- Carries rating data on the outside of a servo motor; each motor has two of the same size, so 2,400 a year.
- Surface: a painted steel tube 79 mm across. Its free length is 53.5 mm between two housings, and both labels share it side by side.
- Each must be readable from one side, without turning the motor.
- The housing behind is 82 mm across; the label should not stand out beyond it.
- Splash water, oil mist and a surface at up to about 80 °C.
- It has to stay legible and in place for the motor's life.

A rating plate on a curved, warm and oily tube must bend to it and stay stuck. Self-adhesive PET film does both, and a steel-rule die cuts it cheaply.

The width is 14.5 mm, so two labels take 29 of the 53.5 mm and leave clear bands between and beside them. The length covers 84 degrees of the tube, π x 79 x 84/360 = 58 mm, all of which can be seen from one side.

At 0.3 mm thick it brings the diameter to 79.6 mm, below the 82 mm housing, so it is not the first thing to be scraped. The corners are rounded by 1.5 mm, since sharp ones lift first.

CAD program (CadQuery, mm):

```python
"""Motor label."""

import cadquery as cq

YOKE_D = 79
LABEL_W, LABEL_T, LABEL_CORNER = 14.5, 0.3, 1.5
MOTOR_LABEL_ARC = 84

diameter = YOKE_D
arc = MOTOR_LABEL_ARC
width = LABEL_W

result = (
    cq.Workplane("XZ")
    .moveTo(diameter / 2, 0)
    .rect(LABEL_T, width, centered=False)
    .revolve(arc, (0, 0, 0), (0, 1, 0))
    .edges("%LINE and (not |Z)")
    .fillet(LABEL_CORNER)
)
```
